Design the floor of a two-motor drive box. Datum: middle of its underside, x right, y rear, z up. Everything repeats after a half turn about z.

- Gear motor: 12 wide, 10 high, 24 long, axis at x = -21, z = 7.9, output face at y = -8.8, facing front. It stalls at 0.02 N m.
- Its output sleeve has a 5.0 mm neck, 1.9 long, turning in the front wall at y = -19.8, with a 6.2 mm shoulder behind.
- Idler pin: 4.7 mm, entering from the front at x = -14, z = 3.9. Its lip catches 6.8 mm in. Load: 10 N, 4 mm ahead of the wall.
- Mounting pins: 4.8 mm, from below at x = ±8, y = ±8, catching at z = 7.0. Like the idler pin, each has a 6.0 mm collar that sinks up to 0.8 mm into the tray.
- Cover: 57.6 x 39.6 mm, seated at z = 1.5. The inside of its roof is at z = 13.1, and its screw bosses reach down to z = 6.0. Screws of 2.2 x 6.5 mm enter from below at x = ±8, y = 0.

The underside must lie flat on blocks. 20,000 a year.

Everything should drop in from above, so the box divides at the output sleeves. The tray is an injection-moulded ABS floor, 1.5 mm thick. At each output a tongue rises from it with the lower half of a 5.3 mm bearing; the cover is left to close the upper half. The tongue is 1.5 mm thick, so the 1.9 mm neck runs free and its shoulder can't pass.

Each motor lies on two beds at z = 2.9, between end stops with 0.25 mm of play. A side rib up to the axis height keeps it from sliding inward, but can't hold its torque: 0.02 N m over the 11 mm from a bed's edge to the motor's far side is 1.8 N, and the motor weighs only 0.1 N. The cover's roof, 0.2 mm above the motor, must keep it from rolling.

The idler load overhangs the wall, so its 4.9 mm hole runs 6.0 mm deep through a block behind the wall. A slide at front and rear cores these holes.

Four sockets, 7 mm in diameter, end at z = 7.0, where the mounting pins' lips catch. The screw heads sit in wells 4.5 mm deep, so the underside stays flat.

The model, in build123d:

```python
"""Motor tray. The floor of the motor case with its cradles, bearings and pin sockets."""

from functools import cache
from math import radians, tan
from build123d import *

PITCH = 8
BEAM_H = 7.8
HOLE = 4.9
RECESS_D, RECESS_H = 6.2, 0.8
DRAFT = 0.6
SLOPE = tan(radians(DRAFT))
CASE_L, CASE_W, CASE_H, CASE_WALL, CASE_R = 57.6, 39.6, 14.6, 1.5, 1.5
OUT_X, OUT_Z = -21, 7.9
IDLER_X, IDLER_Z = -14, BEAM_H / 2
TONGUE_X, TONGUE_L, JOURNAL_D = -17.5, 16, 5.3
SOCKET_D = 7
SCREW_X = PITCH
SCREW_SEAT = 4.5
MOTOR_W = 12
MOTOR_H = 10
GEARBOX_L = 9
CAN_L = 15
MOTOR_FACE = -8.8
MOTOR_END, END_PLAY = MOTOR_FACE + GEARBOX_L + CAN_L, 0.25
ON_FLOOR = (Align.CENTER, Align.CENTER, Align.MIN)


def turned(*outline):
    """A solid of revolution about z, from (radius, z) corners."""
    with BuildPart() as part:
        with BuildSketch(Plane.XZ):
            with BuildLine():
                Polyline(*outline, close=True)
            make_face()
        revolve(axis=Axis.Z)
    return part.part


@cache
def pin_hole(length=BEAM_H):
    """A pin hole along z, drafted from its middle, with a recess for the collar or lip at each end."""
    end, seat = length / 2, length / 2 - RECESS_H
    half = [(HOLE / 2 + seat * SLOPE, seat), (RECESS_D / 2 - 0.03, seat), (RECESS_D / 2, end), (0, end)]
    return turned(*[(r, -z) for r, z in reversed(half)], (HOLE / 2, 0), *half)


BOTH_DRIVES = [Location(), Rot(0, 0, 180)]


def upright(z, height, shape, places):
    """Ribs or bosses with draft, at the same places for both drives."""
    with BuildPart() as part:
        with BuildSketch(Plane.XY.offset(z)):
            with Locations(*[turn * Pos(at) for turn in BOTH_DRIVES for at in places]):
                add(shape)
        extrude(amount=height, taper=DRAFT)
    return part.part


def plate(width, depth):
    with BuildSketch() as sketch:
        Rectangle(width, depth)
    return sketch.sketch


def disc(d):
    with BuildSketch() as sketch:
        Circle(d / 2)
    return sketch.sketch


def through_ends(d, x, z, depth):
    """A round cut along y into the front and the rear of the case."""
    with BuildPart() as part:
        with Locations(*[turn * Location((x, -CASE_W / 2, z), (-90, 0, 0)) for turn in BOTH_DRIVES]):
            Cylinder(d / 2, 2 * depth)
    return part.part


front, bed, grip = -CASE_W / 2, OUT_Z - MOTOR_H / 2 - CASE_WALL, BEAM_H - RECESS_H
sockets = [(PITCH, PITCH), (PITCH, -PITCH)]
with BuildPart() as part:
    with BuildSketch():
        RectangleRounded(CASE_L, CASE_W, CASE_R)
    extrude(amount=CASE_WALL)
    # tongue with the lower half of the output bearing, and the idler's bearing behind it
    add(upright(CASE_WALL, OUT_Z - CASE_WALL - 0.05, plate(TONGUE_L, CASE_WALL), [(TONGUE_X, front + CASE_WALL / 2)]))
    add(upright(CASE_WALL, IDLER_Z + SOCKET_D / 2 - CASE_WALL, plate(SOCKET_D, grip - 1.2), [(IDLER_X, front + grip / 2 + 0.4)]))
    add(through_ends(JOURNAL_D, OUT_X, OUT_Z, CASE_WALL + 0.1), mode=Mode.SUBTRACT)
    add(upright(CASE_WALL, -0.5, plate(RECESS_D, 1.5), [(IDLER_X, front + grip + 0.55)]), mode=Mode.SUBTRACT)
    add(through_ends(HOLE, IDLER_X, IDLER_Z, grip), mode=Mode.SUBTRACT)
    add(through_ends(RECESS_D, IDLER_X, IDLER_Z, RECESS_H), mode=Mode.SUBTRACT)
    # cradle: two beds, a stop at each end and a side rib; a lip locates the cover
    add(upright(CASE_WALL, bed, plate(MOTOR_W - 2, 1.1), [(OUT_X, MOTOR_FACE + 0.5), (OUT_X, MOTOR_END - 4)]))
    add(upright(CASE_WALL, bed + 1.1, plate(MOTOR_W - 2, 1.1), [(OUT_X, MOTOR_FACE - 0.55), (OUT_X, MOTOR_END + END_PLAY + 0.55)]))
    add(upright(CASE_WALL, OUT_Z - CASE_WALL, plate(1.1, 20), [(OUT_X + MOTOR_W / 2 + 0.55, 1)]))
    add(upright(CASE_WALL, 1, plate(6, 1), [(-10, -front - CASE_WALL - 0.6)]))
    # pin sockets and screw wells
    add(upright(CASE_WALL, grip - CASE_WALL, disc(SOCKET_D), sockets))
    add(upright(CASE_WALL, SCREW_SEAT, disc(6.8), [(SCREW_X, 0)]))
    add(upright(0, SCREW_SEAT, disc(4.8), [(SCREW_X, 0)]), mode=Mode.SUBTRACT)
    with Locations(*[turn * Pos(*at, BEAM_H / 2) for turn in BOTH_DRIVES for at in sockets]):
        add(pin_hole(), mode=Mode.SUBTRACT)
    with GridLocations(2 * SCREW_X, 0, 2, 1):
        Cylinder(1.2, CASE_H, align=ON_FLOOR, mode=Mode.SUBTRACT)

result = part.part
```
